A small quadcopter flies into walls, and this part has to get there before the propeller does. One sits outward of each motor. Sizes in mm from the motor axis and the top of the motor's can.
- The propeller's tips sweep a radius of 18.9, at least 7.5 up. With the craft level, a flat wall up to 45 degrees either side of outward must be met first. Nothing may reach beyond 27.
- Socket in the motor's cap: 4.0 wide, 2.1 high, floor level with the can, roof from 2.0 to 4.0 out. Inside, the cap's wall is round, about 3.05 in radius, and two ribs stand 4.0 apart, with far faces 0.9 beyond the axis.
- Cheeks beside it, 4.5 apart at 3.3 out, splay 25 degrees each. From 4.0 to 5.25 out, the cap stands 0.6 up on both sides of a groove 4.4 wide.
- A 0.8 shaft turns on the axis. The propeller's hub, 3.0 across, turns with it from 2.3 up.
- Loads at the outer edge: 10 N inward, 2 N up or down.
- Holds the can down; replaced without tools.
- 800,000 a year.

The wall at 45 degrees is the hard case. A rounded triangle that ends 24 mm from the axis, with a rim of 20 mm radius, still reaches about 21.4 mm in that direction, against 18.9 for the blade. Its sides follow the cheeks at 25 degrees.

PP, injection moulded, bends before it breaks and can flex at the snap. The bars are 1.7 x 2 mm. With 2 N at the tip, 36 N mm on about 1.9 mm³ gives 19 MPa, under PP's yield near 30. The 10 N bump is harder: it bends the middle of the rim with about 28 N mm on 0.8 mm³. That makes 35 MPa, past 30, so the rim as drawn misses this need. It won't fold, since a bar that yields right through still carries about 38 N mm, but bump after bump can leave it bent. GUARD_BAR must go from 1.7 to 2.0, which thickens the bars inward and leaves the outer edge where it is: 28 N mm on 1.13 mm³ gives 25 MPa.

The plug is a fork whose prongs pass the shaft on both sides. Barbs of 0.35 mm catch behind the ribs, with a 25 degree lead-in and a 50 degree back so that a firm pull frees them. Bending strain is about 1.5 x 1.15 x 0.35 / 4.2² = 3.4%, for a moment only. The plug is 2.14 mm high in the 2.1 mm socket, so it presses on the can and doesn't rattle.

The part in build123d (millimetres):

```python
"""Guard. Built round the motor axis, with +X outward and the underside of its bars at z = 0, which is 0.6 above the top of the motor's can."""

from math import cos, radians, sqrt, tan
from build123d import *

DRAFT = 1
POD_TOP = 20.2
TIER_R = 4.0
GUARD_Z, GUARD_H, GUARD_BAR, GUARD_EDGE = 20.8, 2.0, 1.7, 0.55
GUARD_REACH, GUARD_BOW, GUARD_CORNER = 24, 20, 3.6
GUARD_SPREAD, GUARD_ROOT_W, GUARD_EYE, EYE_CORNER = 25, 4.5, 5.7, 0.6
PLUG_W, PLUG_H, PLUG_BITE, HEEL_X = 4.0, 2.1, 0.04, 5.0     # the plug lies on the cap's ledge and the motor's can, under the roof
ROOF_X = 2.0
PRONG_TIP, PRONG_TIP_H = -2.4, 1.4          # its two prongs pass the shaft and reach across the can
FORK_X, FORK_W, FORK_TIP_W = 3.0, 1.7, 2.5  # the slot between them: its end, its width there and at the tips
CATCH_X, BARB, BARB_LAND, BARB_RAMP, BARB_BACK = -0.9, 0.35, 0.15, 25, 50   # barbs catch behind two ribs of the cap; a pull of about 25 N frees them
UP = (Align.CENTER, Align.CENTER, Align.MIN)


def lean(height, angle=DRAFT):
    return height * tan(radians(angle))


def guard_line(out):
    """Half the guard's width at that distance from the motor axis."""
    return GUARD_ROOT_W / 2 + lean(out - sqrt(TIER_R ** 2 - GUARD_ROOT_W ** 2 / 4), GUARD_SPREAD)


def guard_outline(inset, start):
    """The rounded triangle of the guard, so far inside its outer edge."""
    with BuildSketch() as s:
        side = inset / cos(radians(GUARD_SPREAD))
        near, far = guard_line(start) - side, guard_line(GUARD_REACH + 1) - side
        Polygon((start, -near), (GUARD_REACH + 1, -far), (GUARD_REACH + 1, far), (start, near), align=None)
        with Locations(Location((GUARD_REACH - GUARD_BOW, 0, 0), 180)):
            Circle(GUARD_BOW - inset, mode=Mode.INTERSECT)
        fillet(s.vertices().group_by(Axis.X)[-1], GUARD_CORNER - inset)
        if inset:
            fillet(s.vertices().group_by(Axis.X)[0], EYE_CORNER)
    return s.sketch


with BuildPart() as p:
    with BuildSketch():
        add(guard_outline(0, ROOF_X))
        add(guard_outline(GUARD_BAR, GUARD_EYE), mode=Mode.SUBTRACT)
    extrude(amount=GUARD_H)
    rims = p.edges().filter_by(Axis.Z, reverse=True).filter_by(lambda e: e.center().X > ROOF_X + 0.1)
    fillet(rims, GUARD_EDGE)
    Cylinder(TIER_R + 0.02, GUARD_H, align=UP, mode=Mode.SUBTRACT)
    with BuildPart(mode=Mode.PRIVATE) as plug:
        base, flank = POD_TOP - GUARD_Z, PLUG_W / 2
        with BuildSketch(Plane.XY.offset(base)):
            back = CATCH_X - lean(BARB, 90 - BARB_BACK)
            crest = back - BARB_LAND
            half = [(PRONG_TIP, flank + BARB - lean(crest - PRONG_TIP, BARB_RAMP)), (crest, flank + BARB), (back, flank + BARB), (CATCH_X, flank), (HEEL_X, flank)]
            Polygon(*[(x, -y) for x, y in half], *reversed(half), align=None)
            root = FORK_X - FORK_W / 2
            Polygon((PRONG_TIP, -FORK_TIP_W / 2), (root, -FORK_W / 2), (root, FORK_W / 2), (PRONG_TIP, FORK_TIP_W / 2), align=None, mode=Mode.SUBTRACT)
            with Locations((root, 0)):
                Circle(FORK_W / 2, mode=Mode.SUBTRACT)
        extrude(amount=PLUG_H + PLUG_BITE)
        with BuildSketch(Plane.XZ):         # the prongs get lower toward their tips, which ride up onto the can
            top = base + PLUG_H + PLUG_BITE
            Polygon((PRONG_TIP, base + 0.25), (PRONG_TIP + 0.5, base), (HEEL_X, base), (HEEL_X, top), (ROOF_X, top), (PRONG_TIP, base + PRONG_TIP_H), align=None)
        extrude(amount=PLUG_W, both=True, mode=Mode.INTERSECT)
    add(plug.part)

result = p.part
```
